On a pallet-turning machine, horizontal arms of steel tube stick out at the side, above the machine's base. Each open end needs closing.

- Tube: 80 x 40 mm outside, 3 mm wall, outer corners rounded to 6 mm, sawn square.
- The closure must leave no sharp rim and keep paint mist and water out for good.
- It carries no load, but may be knocked by pallets and tools.
- It may add up to 5 mm to the arm's length, and nothing to its width or height.
- The arm is painted after the closure is on.
- Yearly need: 48.

A plastic plug would be quicker to fit, but a knock can push it out, and it can't go through painting with the arm. I close the tube with a small S235 plate, laser-cut and welded on all round.

The plate measures 78 x 38 mm, 1 mm less than the tube on every side, with 5 mm corner radii that follow the tube's. This small step gives the weld a place to lie without standing out past the tube. The plate still covers 2 mm of the 3 mm wall, so the weld has metal behind it.

At 3 mm it is as thick as the tube, so both edges take the same welding heat, and it adds 3 mm to the length. The weld rounds off the rim and seals the inside, and the paint then covers tube, weld and plate together.

CAD program (OpenSCAD, mm):

```openscad
// Outrigger cap.

$fn = 96;

width = 78;
height = 38;
t = 3;
radius = 5;

// A rectangle about the origin with rounded corners.
module rect(width, height, radius) {
    offset(r = radius)
        square([width - 2 * radius, height - 2 * radius], center = true);
}

// A flat piece in the XZ plane, half its thickness to each side of the plane.
module plate(t) {
    rotate([90, 0, 0])
        linear_extrude(height = t, center = true)
            children();
}

module outrigger_cap() {
    plate(t) rect(width, height, radius);
}

outrigger_cap();
```
